A camera looks forward through the nose of a small survey boat, and this part holds its window in front of it and keeps the water out. The window is a clear disc 37.6 mm across and 3 mm thick at the rim; its middle, 31.6 mm across, stands 1 mm further forward. Behind lies a flat rubber gasket on the boat's skin, to be squeezed evenly by part and window together. Four M3 button-head screws, with 5.7 mm heads, reach through to the camera's flange on a 40 mm square centred on the window. Expect spray, salt and knocks against jetties. We make 25 boats a year, with one camera each.

Window and frame must press on the gasket in one plane, so the depth of the recess is the size that matters. I mill it 3 mm deep from the back, equal to the window's rim, and 38 mm across, which leaves 0.2 mm all round for glue. A 32 mm opening in front lets the raised middle through and keeps a 3 mm lip over the rim.

The plate is 52 mm square and 3 mm thick, with the screw holes on its corners. A 44 mm ring stands up to 6 mm in the middle. It ends 2 mm ahead of the window, so a jetty meets metal first, and it clears the screw heads by 3.4 mm.

Two set-ups in 6061-T6 plate make it, and 25 a year need no other tooling. Anodising protects it from the salt.

The model, in CadQuery:

```python
"""Camera bezel."""

import cadquery as cq

BEZEL = (52, 3)
BEZEL_SCREW = 20
BEZEL_RING = (44, 6)
BEZEL_BORE = 32
WINDOW_D = 37.6
WINDOW_THICK = 3

plate = (
    cq.Workplane("XY")
    .box(BEZEL[0], BEZEL[0], BEZEL[1], centered=(True, True, False))
    .edges("|Z")
    .fillet(4)
)
ring = cq.Workplane("XY").circle(BEZEL_RING[0] / 2).extrude(BEZEL_RING[1])

bezel = (
    plate.union(ring)
    .faces("<Z")
    .workplane(origin=(0, 0, 0))
    .cboreHole(BEZEL_BORE, WINDOW_D + 0.4, WINDOW_THICK)
    .rarray(2 * BEZEL_SCREW, 2 * BEZEL_SCREW, 2, 2)
    .hole(3.4)
)

result = bezel
```
